The vise bed of a band saw reaches 380 mm out from the pivot that carries it. Tie its free end to the front lip of the deck.

Heights are from the deck's top. The lip is 27 mm high and rises from a bend with a 3 mm inside radius. It has two 9 mm holes, 54 mm apart, at 14 mm. The bed's end face has two M8 threads, also 54 mm apart, at 96 mm, and lies 3.04 mm behind the lip's inner face. The bed stands on stacked castings, so it may come out 1 mm high or low.

Midway between the threads the 18 mm vise screw passes at 107 mm. The jaw slides over at 110.5 mm.

Wide stock puts 1,000 N on the table 105 mm from the pivot, so 1,000 x 105 / 380 = 276 N arrives here. Coolant and chips run down it. We need 2,000 a year.

The two faces are 3.04 mm apart, so a flat plate of 3.04 mm sheet lies against both without a joggle. It is laser-cut from S235, which needs no tool at 2,000 a year, and powder coated against the coolant.

The load runs in the plane of the sheet. Beside each upper slot 16 mm of width remains, so 276 / (2 x 16 x 3.04) gives under 3 N/mm². The gap sets the thickness, not the strength.

- **Lower holes:** round, 9 mm, matching the lip.
- **Upper holes:** upright slots of 9 x 21 mm. The screws clamp the bed at the height where it stands, instead of forcing it up or down.
- **Notch:** 32 mm wide and open at the top. It leaves 7 mm on each side of the vise screw.
- **Edges:** the lower one is 4 mm above the deck and clears the bend. The upper one, at 107 mm, stays 3.5 mm below the jaw.

CAD program (CadQuery, mm):

```python
"""Bed support. z = 0 lies 146 mm (DECK_H) below the deck's top, x = 0 on the lip's inner face, y = 0 midway between the threads."""

import cadquery as cq

SHEET_THICK = 3.04
CLEAR = {3: 3.4, 4: 4.5, 5: 5.5, 6: 6.6, 8: 9, 10: 11, 12: 13.5}
STAND_H = 626
DECK_H = 146
SUPPORT_W, SUPPORT_SCREW_Y, SUPPORT_LOW_Z = 82, 27, 160
WORK_Z = 890
BED_SCREW_Z = -22


def block(y, z, radius, places=((0, 0),)):
    """A sheet-thick rectangle with rounded corners, repeated at each place."""
    centre_y, centre_z = sum(y) / 2, sum(z) / 2
    return (
        cq.Workplane("YZ", origin=(0, centre_y, centre_z))
        .pushPoints(places)
        .rect(y[1] - y[0], z[1] - z[0])
        .extrude(SHEET_THICK)
        .edges("|X")
        .fillet(radius)
    )


top = WORK_Z - STAND_H
sides = [(-SUPPORT_SCREW_Y, 0), (SUPPORT_SCREW_Y, 0)]

plate = block((-SUPPORT_W / 2, SUPPORT_W / 2), (DECK_H + 4, top - 11), 3)
notch = block((-16, 16), (top - 42, top + 20), 15)
screw_holes = (
    cq.Workplane("YZ", origin=(0, 0, SUPPORT_LOW_Z))
    .pushPoints(sides)
    .circle(CLEAR[8] / 2)
    .extrude(SHEET_THICK)
)
slots = block((-4.5, 4.5), (top + BED_SCREW_Z - 16, top + BED_SCREW_Z + 5), 4.4, sides)

support = plate.cut(notch).cut(screw_holes).cut(slots)

result = support
```
